At each fork's heel, a pallet truck has a crank that turns 44° at every lift, and this part is the crank's hub. It turns on a fixed 30 mm shaft between two faces 170 mm apart, and carries two 10 mm steel lever plates, bored to suit it, that stand 21 mm apart about its middle. Together the plates load it across the axis with 23.5 kN, and some side thrust reaches the two faces. A wall stands 33 mm ahead of the axis, a plate 37 mm behind it and a bracket 31 mm above it. On the truck's right side, the hub also passes an inductive switch at every lift, and mustn't trip it: the switch reports the forks down, has a range of 4 mm, and its face stands 27 mm ahead of the axis, 20 mm in from the outer of the two faces. Greasing can't be relied on, and 400 are needed a year.

The plates have to be welded on, so the hub is S355 tube, turned to length, and turned down and bored at the ends. Flanged composite bushes, 30 x 34 x 26 mm, run without regular greasing. They see 11,750 / (30 x 26) = 15 MPa, and their 2 mm flanges take the side thrust. The tube is 165 mm long: 170, less two flanges and 1 mm of float.

The load sits near the middle and the bushes at the ends, so the tube bends. Half the load, 56 mm from a bush's centre, gives 0.66 kN m. A section of 48 mm outside and 32 mm inside has 8,700 mm³, so the stress is about 76 MPa, modest enough for welds. The outside still clears the wall ahead by 9 mm and the bracket above by 7 mm.

At 48 mm, though, the hub's end would pass the switch at 3 mm, inside its 4 mm range, so forks that are about 39 mm up could be reported as down. The end is therefore turned down to 42 mm outside over a length of 35 mm, which leaves 6 mm to the switch. Both ends are alike, so the hub fits either side and either way round. Where the thinner part begins, 24 mm from the bush's centre, 0.28 kN m on 4,800 mm³ gives 58 MPa, less than in the middle.

Each bush seat is 34 mm wide and 25 mm deep, and chamfered to lead the bush in.

CAD program (CadQuery, mm):

```python
"""Crank tube. One for each fork; the flanges of its bushes take the side thrust."""

import cadquery as cq

FORK_W = 170
CRANK_BUSH = (34, 26)
CRANK_FLANGE = (42, 2)
CRANK_TUBE = 48
CRANK_END = (42, 35)  # outside and length of each turned-down end, which passes the lift switch
CRANK_FLOAT = 1
CRANK_L = FORK_W - 2 * CRANK_FLANGE[1] - CRANK_FLOAT

seat, long = CRANK_BUSH[0], CRANK_BUSH[1] - CRANK_FLANGE[1]
end, turned = CRANK_END

middle = (
    cq.Workplane("XY", origin=(0, 0, turned))
    .circle(CRANK_TUBE / 2)
    .extrude(CRANK_L - 2 * turned)
    .edges("%CIRCLE")
    .chamfer(0.8)
)

tube = (
    cq.Workplane("XY")
    .circle(end / 2)
    .extrude(CRANK_L)
    .union(middle)
    .faces(">Z")
    .workplane()
    .cboreHole(seat - 2, seat, long + 1)
    .faces("<Z")
    .workplane()
    .hole(seat, long + 1)
    .faces("<Z or >Z")
    .edges("%CIRCLE")
    .chamfer(0.8)
)

result = tube
```
